Design the removable wall of an aircraft's equipment pod, taken off by hand at every battery change, through which status lamps inside must be visible. It stands on a round base, 110 mm outside and 108 inside, whose rim has four inward catches 90° apart, each 10° wide, 2 high and 1.5 deep, with undersides sloping 2°. Its upper edge, 62 mm above that rim, receives a lid with a 107 mm spigot, 5.3 long, slotted for four such catches and locked by an 18° turn. Equipment reaches radius 50 and must pass as the shell is lowered; the craft is weighed in grams and vibrates. Yearly need: one.

Lamps must show and grams count, so the wall is 1 mm of undyed PA12, which lets light through. That is about 21 g for the cylinder. Powder printing builds the undercut lock without supports.

The lower spigot is 107 mm across, 0.5 mm clear a side in the base, so it enters easily. Its inside radius of 50.8 mm clears the equipment. Each catch passes through an entry and runs into a slot as the shell is turned 18°. The slots slope 2°, which draws the shell down by about 0.6 mm (17 mm of travel x tan 2°) and takes up play that would rattle. They run on 6° past the locked position, so the shell can still tighten if the print is a little off. A detent at each slot keeps it from turning back, and four narrow ribs centre the spigot.

The upper rim carries four matching catches for the lid.

The model, in build123d:

```python
"""Pod shell."""

from math import degrees, radians, tan
from build123d import *

RAILS = (0, 90, 180, 270)
LEAD_IN = 0.4
SLIDE = 0.5
WALL = 1.0
POD_R = 55
SEAM_Z = 328
RIM_Z = 390
SPIGOT_L, SPIGOT_T, CATCH_D, CATCH_H, CATCH_ARC, TWIST = 5.3, 2.7, 1.5, 2, 10, 18  # the twist locks of shell and lid
DETENT, DETENT_TOP, DETENT_RAMP = 0.7, 0.6, 30  # how far it pushes a catch aside, its flat, its slope
LOCK_SLOPE, OVERRUN, CENTRING_ARC = 2, 6, 3  # degrees: the slots are slanted and run on past the detent, so that they draw tight; four ribs centre the spigot
SPIGOT_R = POD_R - WALL - SLIDE
CATCHES = tuple(a + 22.5 for a in RAILS)


def ring_sector(profile, start, arc):
    """An (r, z) profile swept about the upright axis."""
    with BuildPart() as sector:
        with BuildSketch(Plane.XZ.rotated((0, 0, start))):
            Polygon(*profile, align=None)
        revolve(axis=Axis.Z, revolution_arc=arc)
    return sector.part


def slanted(sector, z, angle):
    """A catch or its slot, cut off below on the slope where the two meet when locked."""
    normal = Vector(0, 0, 1).rotate(Axis.X, LOCK_SLOPE).rotate(Axis.Z, angle)
    return sector.split(Plane((0, 0, z - CATCH_H), z_dir=normal), Keep.TOP)


def lock_catches(z):
    """The four catches inside a rim at height z: the outer half of a twist lock."""
    r = POD_R - WALL
    profile = [(r + WALL / 2, z), (r - CATCH_D, z), (r - CATCH_D, z - SPIGOT_L), (r + WALL / 2, z - SPIGOT_L)]
    return [slanted(ring_sector(profile, a - CATCH_ARC / 2, CATCH_ARC), z, a) for a in CATCHES]


def lock_spigot():
    """The inner half of a twist lock, below z = 0: an entry, a slanted slot and a detent for each catch. It draws tight clockwise."""
    r, floor = SPIGOT_R, SPIGOT_R - CATCH_D
    run = 1 / tan(radians(DETENT_RAMP))
    crest, root = floor + SLIDE + DETENT, floor - SLIDE
    top, foot = DETENT_TOP / 2, DETENT_TOP / 2 + (crest - root) * run
    slot = [(POD_R, 0), (floor, 0), (floor, -SPIGOT_L), (POD_R, -SPIGOT_L)]
    rib = [(floor, 0), (POD_R - WALL, 0), (POD_R - WALL, -CATCH_H), (floor, -SPIGOT_L)]
    with BuildPart() as spigot:
        add(ring_sector([(r, 0), (r - SPIGOT_T, 0), (r - SPIGOT_T, -SPIGOT_L), (r - LEAD_IN, -SPIGOT_L), (r, LEAD_IN - SPIGOT_L)], 0, 360))
        add([slanted(ring_sector(slot, a - TWIST - CATCH_ARC / 2, TWIST + CATCH_ARC + OVERRUN), 0, a) for a in CATCHES], mode=Mode.SUBTRACT)
        add([ring_sector(slot, a - TWIST - CATCH_ARC / 2 - 1, CATCH_ARC + 2) for a in CATCHES], mode=Mode.SUBTRACT)
        add([ring_sector(rib, a + 2 * TWIST, CENTRING_ARC) for a in CATCHES])
        with BuildSketch():
            with PolarLocations(0, len(CATCHES), CATCHES[0] - CATCH_ARC / 2 - degrees((top + DETENT * run) / floor)):
                Polygon((root, -foot), (crest, -top), (crest, top), (root, foot), align=None)
        extrude(amount=-CATCH_H - SLIDE)
    return spigot.part


height, inner = RIM_Z - SEAM_Z, SPIGOT_R - SPIGOT_T
with BuildPart() as shell:
    with BuildSketch(Plane.XZ):
        Polygon((POD_R, 0), (POD_R, height), (POD_R - WALL, height), (POD_R - WALL, POD_R - inner), (inner, 0.6), (inner, 0), align=None)
    revolve(axis=Axis.Z)
    add(lock_spigot())
    add(lock_catches(height))

result = shell.part
```
